Wires run along the back of a robot finger's first link and loop over the joint at each end. They need a guard that also holds them, so that bending doesn't pull on their plugs.

Datum: x from the outer joint's pivot, with the inner joint at x 54; y from the finger's middle toward the side where the wires come round; z up from the link's flat back. The back is 21.6 mm wide near the joints, and 27.5 mm from x 15.8 to 38.2.

M1.6 × 6 screws go into threads 3.2 mm deep at x 12, 19 and 42, y −1.5. Each loop's lead, 1.6 mm thick, wears a silicone sleeve 3 mm in diameter and 6 mm long, lying along x at y 6. Squeeze it to 2.5 mm over 5 mm, and let about 1 mm stand out toward the joint. Between the sleeves, the leads turn off over the edge at +y to their plugs.

Knocks only; 240 a year.

This is a lid with clamps at both ends. It runs from x 5 to 49, 44 mm long, so each sleeve's last millimetre stands out and eases the bend. A groove 3 mm wide and 2.5 mm deep at y 6 does the squeezing.

Between the grips the underside is hollow and open toward +y, from x 10 to 44, so the leads can leave wherever their plugs are. The other half is hollow too, to save weight. A solid spine 6 mm wide stays in the middle for the screws, and there is one near each grip to hold the clamping force.

The guard is 5.4 mm high with a 1.2 mm skin. Sinking the screw heads 2 mm leaves 2.6 mm of thread in the link.

PA12 is tough under knocks and insulates the wires. Printed from powder, the hollows need no supports and no mould. The two end edges are bevelled by 1 mm.

The model, in build123d:

```python
"""Long guard."""

from functools import cache
from build123d import *

PROXIMAL = 54
WIDTH = 27.5
FLANK = 10.8
GUARD_SCREWS, GUARD_SCREW_Z = (12, 19), 1.5
GUARD_T, GUARD_SKIN, GRIP_Z = 5.4, 1.2, -6
SLEEVE_D = 3
GRIP_DEPTH, GRIP_LENGTH = 2.5, 5  # the groove that squeezes a sleeve; the rest of it stands out toward the loop, and eases the bend
LONG_GUARD = (5, PROXIMAL - 5)
LONG_GUARD_SCREWS = (*GUARD_SCREWS, PROXIMAL - GUARD_SCREWS[0])  # the third goes into the knuckle's case, so each grip has a screw beside it
HEAD_H = 2
Z = Vector(0, 0, 1)


def layer(sketch, z0, z1, mode=Mode.ADD):
    extrude(Pos(0, 0, z0) * sketch, z1 - z0, dir=Z, mode=mode)


def cut(sketch, z0, z1):
    layer(sketch, z0, z1, Mode.SUBTRACT)


@cache
def discs(d, *centres):
    with BuildSketch() as s:
        with Locations(*(centres or [(0, 0)])):
            Circle(d / 2)
    return s.sketch


def patch(x0, x1, y0, y1, r=0):
    with BuildSketch() as s:
        with Locations(((x0 + x1) / 2, (y0 + y1) / 2)):
            Rectangle(abs(x1 - x0), abs(y1 - y0))
        if r:
            fillet(s.vertices(), r)
    return s.sketch


def guard_holes(screws=GUARD_SCREWS):
    """x runs from the outer joint's pivot, y toward the side where the wires come round, z out from the link's back.
    GUARD_SCREW_Z and GRIP_Z count the opposite way to y."""
    places = [(x, -GUARD_SCREW_Z) for x in screws]
    cut(discs(2, *places), 0, GUARD_T)
    cut(discs(3.6, *places), GUARD_T - HEAD_H, GUARD_T)


def guard(x0, x1, screws):
    """Covers the wires on a link's back, clamps their sleeves on the case at both ends and lets them out at the flank."""
    with BuildPart() as p:
        layer(patch(x0, x1, -FLANK, FLANK), 0, GUARD_T)
        chamfer(p.edges().group_by(Axis.Z)[-1].filter_by(Axis.Y), 1)
        cut(patch(x0 + GRIP_LENGTH, x1 - GRIP_LENGTH, 1.5, WIDTH, 1), 0, GUARD_T - GUARD_SKIN)
        cut(patch(x0 + 2, x1 - 2, GUARD_SKIN - FLANK, -4.5, 1), 0, GUARD_T - GUARD_SKIN)
        cut(patch(x0, x1, -GRIP_Z - SLEEVE_D / 2, -GRIP_Z + SLEEVE_D / 2), 0, GRIP_DEPTH)
        guard_holes(screws)
    return p.part


result = guard(*LONG_GUARD, LONG_GUARD_SCREWS)
```
